This tray holds the leg drive for one side of a toy beetle. The other side takes the same piece, turned half round, so we need 200,000 a year.

Measure x from mid-length, u up the 35° slope from the keel line, and w square to the slope from the underside.

- Three crank gears: x/u 0/14.0 and ±11.8/10.8, undersides at w 1.15, bores 2.1 mm wide and 1 deep.
- Two 16-tooth gears: ±4.73/8.05, on 1 mm steel pins 6 long, resting at w 2.2 inside 3.1 mm recesses.
- Three legs slide on such pins at 0/20.1 and ±14.5/16.3, undersides at w 2.75. A stalled leg pushes up to 3.5 N on its pin.
- A 6 x 12 mm motor lies along x from 8 to 20, at u 3.15, w 4.5. Its worm must stay 4.9 mm from the gear at +4.73. The other tray's motor lies from -8 to -20 at the same u and w, and needs room here too.
- A lid meets the tray at w 3.3. It holds the steel pins' upper ends, and takes four 1.4 mm screws at ±4.4/19.8 and ±18.9/15.7, their heads 2.7 across and 1.15 high.

The worm's 4.9 mm centre distance matters most, so the motor's two cradles and two end stops are in the same moulding as the gear's pin seat. No joint between pieces can then shift the mesh. As the piece fits both sides, one mould makes them all, in ABS, drawn square to the 1 mm floor.

The cranks turn on moulded stubs 2.0 mm across and 0.9 high, which saves three steel pins. A ring 7.6 mm across under each crank keeps it from tipping under its leg, and a shallow well inside the ring holds grease.

The steel pins are a light press in 0.99 mm seats, 1.9 mm deep at the legs and 1.4 at the gears. Round each leg pin a bed rises to w 2.7, so the leg has a level surface to slide on, with 0.05 mm for grease. Four screws enter from below, their heads sunk in notches open to the side.

The part in build123d (millimetres):

```python
"""Lower chassis. One tray of the V, in x, u, w; the left and the right one are the same piece."""

import math
from build123d import *

TILT = 35
KEEL_Z = 1.0  # where the two belly planes would meet
KEEL_R = 2.0
BULGE_R = 5.2  # the keel swells round each motor
BULGE_X = (2.5, 6.5)  # where the swelling begins, and where it is full
FLOOR = 1.0
SEAM = 3.3  # w at which the trays meet the upper chassis
WALL = 1.0
SIDE_DRAFT = 3
SPREAD = SEAM * math.tan(math.radians(SIDE_DRAFT))  # how much larger a tray is at the seam
SIDE_OUTLINE = [(3.6, 21.2, 2), (8.4, 19.5, 9), (11.6, 17.0, 1.5), (18.3, 16.9, 0), (19.5, 15.4, 0)]  # x, u and radius; the rear half is its mirror image
CHIN_X = 22.9
CHIN_Y = 7.1
SCREW_CLEAR = 1.6
LEAD_IN = 0.2  # the chamfer at the mouth of a hole
SCREW_NOTCH = 2.9
SCREW_SEAT = 1.2  # w of the side screws' seats
SIDE_BOSS_D = 3.6
SIDE_SCREWS = [(4.4, 19.8, 80), (18.9, 15.7, 45)]  # x, u, and the way the head's notch opens; mirrored to the rear
MODULE = 0.4
CRANK_TEETH = 22
WHEEL_TEETH = 16  # worm wheel and idler
WORM_PITCH_D = 3.4
GEAR_W = 1.15  # the gears' undersides
GEAR_T = 1.55
GEAR_TOP = GEAR_W + GEAR_T
SEAT_D = 2.8
THRUST_RING_D = 7.6  # keeps a crank from tipping under its leg
GREASE_WELL = (5.2, 0.1)  # across and deep
STUB = (2.0, 0.9)  # a crank's axle, across and high
THROW = 1.6
TIMING_HOLE_D = 1.0  # opposite the crank pin: a jig's pin goes through it into the tray until the train is in mesh
TIMING_HOLE_R = 2.6
TIMING_HOLE_W = 0.6  # its floor in the tray
AXLE_SEAT_W = 2.2  # an axle's boss reaches up into its gear, and is its thrust seat
PIN_FOOT = 0.8  # w of the pins' lower ends
PIN_SEAT = 0.99  # a light press, which ABS bears; the pin is shut in at both ends
MOTOR_D = 6
MOTOR_L = 12
MOTOR_W = 4.5
MOTOR_X = 8.0  # the front faces
MOTOR_PLAY = 0.1
CRADLES_X = (10, 18)
CRADLE_T = 1.2
CRADLE_LIP = (5.7, 2.0)  # u and w of a cradle's low side, beside the crank gear
STOP = (1.0, 4.5, 3.1)  # an end stop's thickness, and the u and w that it reaches
STOP_LEAD_IN = 0.3
LAP_U = -0.1  # along its motor a tray laps over the middle plane, as far as this
LAP_GAP = 0.1
MOTOR_U = MOTOR_W * math.tan(math.radians(TILT))
MIDDLE_CRANK_U = 14.0
CORNER_CRANK_U = 10.8
GUIDE_REACH = 6.1  # from a crank's axis to its guide pin
SPLAY = 26.5  # of the front and rear legs, at the middle of their swing
SWING = math.degrees(math.asin(THROW / GUIDE_REACH))
CENTRES = MODULE * (CRANK_TEETH + WHEEL_TEETH) / 2
WHEEL_U = MOTOR_U + (WORM_PITCH_D + MODULE * WHEEL_TEETH) / 2
WHEEL_X = math.sqrt(CENTRES**2 - (MIDDLE_CRANK_U - WHEEL_U) ** 2)
CORNER_X = WHEEL_X + math.sqrt(CENTRES**2 - (CORNER_CRANK_U - WHEEL_U) ** 2)
WHEELS = {"front": Vector(WHEEL_X, WHEEL_U), "rear": Vector(-WHEEL_X, WHEEL_U)}
CRANKS = {"front": Vector(CORNER_X, CORNER_CRANK_U), "middle": Vector(0, MIDDLE_CRANK_U), "rear": Vector(-CORNER_X, CORNER_CRANK_U)}
HEADINGS = {"front": 90 - SPLAY, "middle": 90, "rear": 90 + SPLAY}
GUIDES = {leg: at + Vector(GUIDE_REACH, 0).rotate(Axis.Z, HEADINGS[leg]) for leg, at in CRANKS.items()}
TIMING = {"front": 102, "middle": -7, "rear": 293}  # crank angles, to the nearest tooth, as the timing holes set them: the middle foot carries its side while the other two swing forward
TAIL_B = 3.2
BED_B = 2.2  # along the tail
WINDOW_GAP = 0.3
FAR = 60
UP = (Align.CENTER, Align.CENTER, Align.MIN)
DOWN = (Align.CENTER, Align.CENTER, Align.MAX)
LEFT = Pos(0, 0, KEEL_Z) * Rot(TILT, 0, 0)  # from x, u, w of the left side to the product's frame
RIGHT = Rot(0, 0, 180) * LEFT  # the right gearbox is the left one turned round


def vee_z(w, y):
    """The height of the V's plane w at y."""
    return KEEL_Z + (w + abs(y) * math.sin(math.radians(TILT))) / math.cos(math.radians(TILT))


def both_sides(points):
    """A closed outline from its half on +y."""
    return [(x, -y) for x, y in points] + list(reversed(points))


def side_screws():
    return [(way * x, u, 90 + way * (opens - 90)) for way in (-1, 1) for x, u, opens in SIDE_SCREWS]


def side_outline(grow=0.0):
    """A gearbox's outline in x and u, without chin and screw bosses."""
    half = [(SIDE_OUTLINE[-1][0], -4, 0), *reversed(SIDE_OUTLINE)]
    corners = half + [(-x, u, radius) for x, u, radius in reversed(half)]
    with BuildSketch() as outline:
        Polygon(*[(x, u) for x, u, _ in corners], align=None)
        for x, u, radius in corners:
            if radius:
                fillet(outline.vertices().sort_by_distance((x, u))[0], radius)
        if grow:
            offset(amount=grow, kind=Kind.INTERSECTION)
    return outline.sketch


def leg_windows(outer_half=False):
    """The room that the three legs sweep where they pass the wall; their deep roots need only its outer half."""
    half, flare = TAIL_B / 2 + WINDOW_GAP, math.tan(math.radians(SWING))
    with BuildSketch() as windows:
        for leg, guide in GUIDES.items():
            with Locations(Location(guide, HEADINGS[leg])):
                Polygon(*both_sides([(along, half + abs(along) * flare) for along in ((BED_B / 2 - 0.1, 5) if outer_half else (-3, 0, 5))]), align=None)
    return windows.sketch


def keel_bulges(inset=0.0):
    """The swellings under the two motors; with inset, the troughs inside them."""
    radius, end = BULGE_R - inset, CHIN_X - min(inset, WALL)
    with BuildPart() as bulges:
        with BuildSketch(Plane.XY.offset(MOTOR_W)) as profile:
            with Locations((0, MOTOR_U)):
                Polygon((BULGE_X[0], 0), (end, 0), (end, radius), (BULGE_X[1], radius), (BULGE_X[0], radius - 1.2), align=None)
            fillet(profile.vertices().sort_by_distance((BULGE_X[1], MOTOR_U + radius))[0], 6)
            if not inset:
                fillet(profile.vertices().sort_by_distance((end, MOTOR_U + radius))[0], 0.6)
        revolve(axis=Axis((0, MOTOR_U, MOTOR_W), (1, 0, 0)))
        split(bisect_by=Plane.XY.offset(FLOOR + 0.5), keep=Keep.BOTTOM)
        mirror(about=Plane.YZ)
    return bulges.part


def lower_chassis_skin():
    """The outside of a tray, in x, u, w."""
    world = LEFT.inverse()
    with BuildPart() as skin:
        with BuildSketch():  # the chin, at both ends
            Rectangle(2 * CHIN_X, 2 * SIDE_OUTLINE[-1][1])
        extrude(amount=SEAM, taper=-SIDE_DRAFT)
        split(bisect_by=Plane(world * Plane.XZ.offset(-CHIN_Y).location), keep=Keep.TOP)
        with BuildSketch():
            add(side_outline())
        with BuildSketch(Plane.XY.offset(SEAM)):
            add(side_outline(SPREAD))
        loft(ruled=True)
        with BuildSketch(Plane(world * Plane.YZ.location)):  # the keel is rounded
            Polygon((-FAR, -FAR), (FAR, -FAR), (FAR, vee_z(0, FAR)), (0, KEEL_Z), (-FAR, vee_z(0, FAR)), align=None)
            fillet(vertices().sort_by_distance((0, KEEL_Z))[0], KEEL_R)
        extrude(amount=FAR, both=True, mode=Mode.SUBTRACT)
        add(keel_bulges())
    return skin.part


def keel_lap(gap=0.0):
    """The room of a tray's own motor, from stop to stop; the other tray gives way to it."""
    with BuildPart() as lap:
        with Locations((MOTOR_X + MOTOR_L / 2, LAP_U - gap / 2, SEAM)):
            Box(MOTOR_L + 2 * (MOTOR_PLAY + STOP[0] + gap), MOTOR_U, MOTOR_D, align=(Align.CENTER, Align.MIN, Align.MAX))
    return lap.part


def motor_seat():
    """Two cradles and two end stops. They are in the tray that has the worm wheel, so one moulding sets the mesh"""
    (lip_u, lip_w), (thick, stop_u, stop_w) = CRADLE_LIP, STOP
    with BuildPart() as seat:
        with BuildSketch(*[Plane.YZ.offset(x) for x in CRADLES_X]):
            Polygon((LAP_U, -1), (lip_u, -1), (lip_u, lip_w), (MOTOR_U, lip_w), (MOTOR_U, SEAM), (LAP_U, SEAM), align=None)
            with Locations((MOTOR_U, MOTOR_W)):
                Circle(MOTOR_D / 2, mode=Mode.SUBTRACT)
        extrude(amount=CRADLE_T / 2, both=True)
        for way, face_x in ((-1, MOTOR_X - MOTOR_PLAY), (1, MOTOR_X + MOTOR_L + MOTOR_PLAY)):
            with Locations((face_x + way * thick / 2, LAP_U, stop_w)):
                Box(thick, stop_u - LAP_U, MOTOR_W, align=(Align.CENTER, Align.MIN, Align.MAX))
            chamfer(seat.edges().filter_by(Axis.Y).sort_by_distance((face_x, MOTOR_U, stop_w))[0], STOP_LEAD_IN)
    return seat.part


def leg_beds():
    """A bed round each guide pin, level with the cranks' faces. The tail lies on it all through its stroke."""
    with BuildSketch() as beds:
        with Locations(*[Location(guide, HEADINGS[leg] + 90) for leg, guide in GUIDES.items()]):
            SlotOverall(TAIL_B, BED_B)
    return beds.sketch


def timing_holes():
    """Where the cranks' timing holes stand over the tray: one set for the left side, and its mirror image for the right."""
    left = [at - Vector(TIMING_HOLE_R, 0).rotate(Axis.Z, crank_angle(leg)) for leg, at in CRANKS.items()]
    return left + [Vector(-at.X, at.Y) for at in left]


def screw_notches():
    """Room for the screws' heads, open to the side."""
    with BuildSketch() as notches:
        for x, u, opens in side_screws():
            with Locations(Location((x, u), opens)):
                with Locations((2, 0)):
                    SlotCenterToCenter(4, SCREW_NOTCH)
    return notches.sketch


def heading(way):
    return math.degrees(math.atan2(way.Y, way.X))


def meshed(angle, teeth, at, other_teeth, other_at):
    """The angle of a tooth of the other gear, if this one has a tooth at angle."""
    line = heading(other_at - at)
    return line + 180 + ((line - angle) * teeth + 180) / other_teeth


def wheel_angle(end):
    return meshed(TIMING["middle"], CRANK_TEETH, CRANKS["middle"], WHEEL_TEETH, WHEELS[end])


def crank_angle(leg):
    if leg == "middle":
        return TIMING[leg]
    angle, tooth = meshed(wheel_angle(leg), WHEEL_TEETH, WHEELS[leg], CRANK_TEETH, CRANKS[leg]), 360 / CRANK_TEETH
    return angle + round((TIMING[leg] - angle) / tooth) * tooth


world = LEFT.inverse()
with BuildPart() as room:
    with BuildSketch(Plane.XY.offset(FLOOR)):
        Rectangle(2 * (CHIN_X - WALL), 2 * SIDE_OUTLINE[-1][1])
    extrude(amount=SEAM)
    split(bisect_by=Plane(world * Plane.XZ.offset(WALL - CHIN_Y).location), keep=Keep.TOP)
    with BuildSketch(Plane.XY.offset(FLOOR)):
        add(side_outline(-WALL))
        add(leg_windows(outer_half=True))
    extrude(amount=SEAM)
    with BuildSketch(Plane.XY.offset(GEAR_TOP)):
        add(leg_windows())
    extrude(amount=SEAM)
    add(keel_bulges(FLOOR))
    add(motor_seat(), mode=Mode.SUBTRACT)
    with Locations(*[(x, u) for x, u, _ in side_screws()]):
        Cylinder(SIDE_BOSS_D / 2, SEAM, align=UP, mode=Mode.SUBTRACT)
with BuildPart() as other_side:  # the tray ends at the middle plane, but for its lap
    Box(FAR, FAR, FAR)
    split(bisect_by=Plane(world * Plane.XZ.location), keep=Keep.TOP)
    add(keel_lap(), mode=Mode.SUBTRACT)
    with Locations(world * RIGHT):
        add(keel_lap(LAP_GAP))
with BuildPart() as tray:
    add(lower_chassis_skin())
    add(room.part, mode=Mode.SUBTRACT)
    add(other_side.part, mode=Mode.SUBTRACT)
    extrude(leg_beds(), amount=GEAR_TOP)
    with Locations(*[(x, u, SCREW_SEAT) for x, u, _ in side_screws()]):
        Cylinder(SIDE_BOSS_D / 2, SEAM - SCREW_SEAT, align=UP)
        Cylinder(SCREW_CLEAR / 2, SEAM, align=UP, mode=Mode.SUBTRACT)
    extrude(screw_notches(), amount=SCREW_SEAT, mode=Mode.SUBTRACT)
    with Locations(*[at + (0, 0, FLOOR) for at in CRANKS.values()]):
        Cylinder(THRUST_RING_D / 2, GEAR_W - FLOOR, align=UP)
    with Locations(*[at + (0, 0, FLOOR - GREASE_WELL[1]) for at in (*CRANKS.values(), *WHEELS.values())]):  # grease wells
        Cylinder(GREASE_WELL[0] / 2, GEAR_W, align=UP, mode=Mode.SUBTRACT)
    with Locations(*[at + (0, 0, GEAR_W + STUB[1] - LEAD_IN) for at in CRANKS.values()]):  # the cranks' axles
        Cylinder(STUB[0] / 2, GEAR_W, align=DOWN)
        Cone(STUB[0] / 2, STUB[0] / 2 - LEAD_IN, LEAD_IN, align=UP)
    with Locations(*[at + (0, 0, TIMING_HOLE_W) for at in timing_holes()]):
        Cylinder(TIMING_HOLE_D / 2, GEAR_W, align=UP, mode=Mode.SUBTRACT)
    with Locations(*[at + (0, 0, FLOOR - GREASE_WELL[1]) for at in WHEELS.values()]):
        Cylinder(SEAT_D / 2, AXLE_SEAT_W - FLOOR + GREASE_WELL[1], align=UP)
    for pins, mouth in ((GUIDES, GEAR_TOP), (WHEELS, AXLE_SEAT_W)):  # seats of the steel pins
        with Locations(*[at + (0, 0, mouth) for at in pins.values()]):
            Cylinder(PIN_SEAT / 2, mouth - PIN_FOOT, align=DOWN, mode=Mode.SUBTRACT)
            Cone(PIN_SEAT / 2, PIN_SEAT / 2 + LEAD_IN, LEAD_IN, align=DOWN, mode=Mode.SUBTRACT)

result = tray.part
```
